We clamp the fixed axle of a hub motor between two blocks, and I need the lower one. Origin on the axle's centre line, in the middle of the clamp.

The axle is 16 mm in diameter with a flat 7 mm above the centre. The upper block, 26 mm along the axle and 50 mm across it, bears on that flat. Below runs a swing bar, 30 mm wide, with its top face 19 mm under the centre. Both neighbours have 6.6 mm holes, 14 mm apart along the axle and 34 across it. M6 screws come from above, reaching down to 7 mm under the centre, and others from below, reaching up to 9 mm under it. They are tightened to 4 N m.

The motor's peak torque is 10 N m, and the wheel may carry 500 N. 2,000 a year, two per robot.

The block has to squeeze the axle and tie it to the bar with one set of holes. I saw it from 50 x 25 mm flat bar of 6061-T6, 26 mm long, and mill a groove of 8 mm radius with a ball cutter. The groove's bottom fits round the axle.

Its top ends 6 mm above the centre, 1 mm short of the upper block. So the upper screws press on the axle and not block on block. At 4 N m each M6 pulls about 3.3 kN, 13 kN for four. With a friction of 0.15 at 8 mm radius the groove alone holds 16 N m, more than the motor's 10.

Four holes are tapped M6 right through, and the screws enter from both ends with 2 mm left between their tips. Between groove and thread 6 mm of metal remain, and 11 mm under the axle.

The part in OpenSCAD (millimetres):

```openscad
// Axle cap. Its face stays short of the seat, so that the upper screws squeeze the axle; the lower ones hold it to the swing arm.

$fn = 96;

AXLE_D = 16;
AXLE_FLAT = 7;
CLAMP = [26, 50];
CLAMP_HOLES = [14, 34];
CAP_H = 25;
CLAMP_GAP = 1;

module corners(a, b) {
    for (j = [-1, 1], i = [-1, 1])
        translate([i * a / 2, j * b / 2, 0])
            children();
}

difference() {
    translate([-CLAMP[0] / 2, -CLAMP[1] / 2, AXLE_FLAT - CLAMP_GAP - CAP_H])
        cube([CLAMP[0], CLAMP[1], CAP_H]);

    rotate([90, 0, 90])
        linear_extrude(2 * CLAMP[0], center = true)
            hull() {
                circle(d = AXLE_D);
                translate([0, AXLE_D])
                    circle(d = AXLE_D);
            }

    corners(CLAMP_HOLES[0], CLAMP_HOLES[1])
        translate([0, 0, AXLE_FLAT - 30])
            cylinder(d = 6, h = 30);
}
```
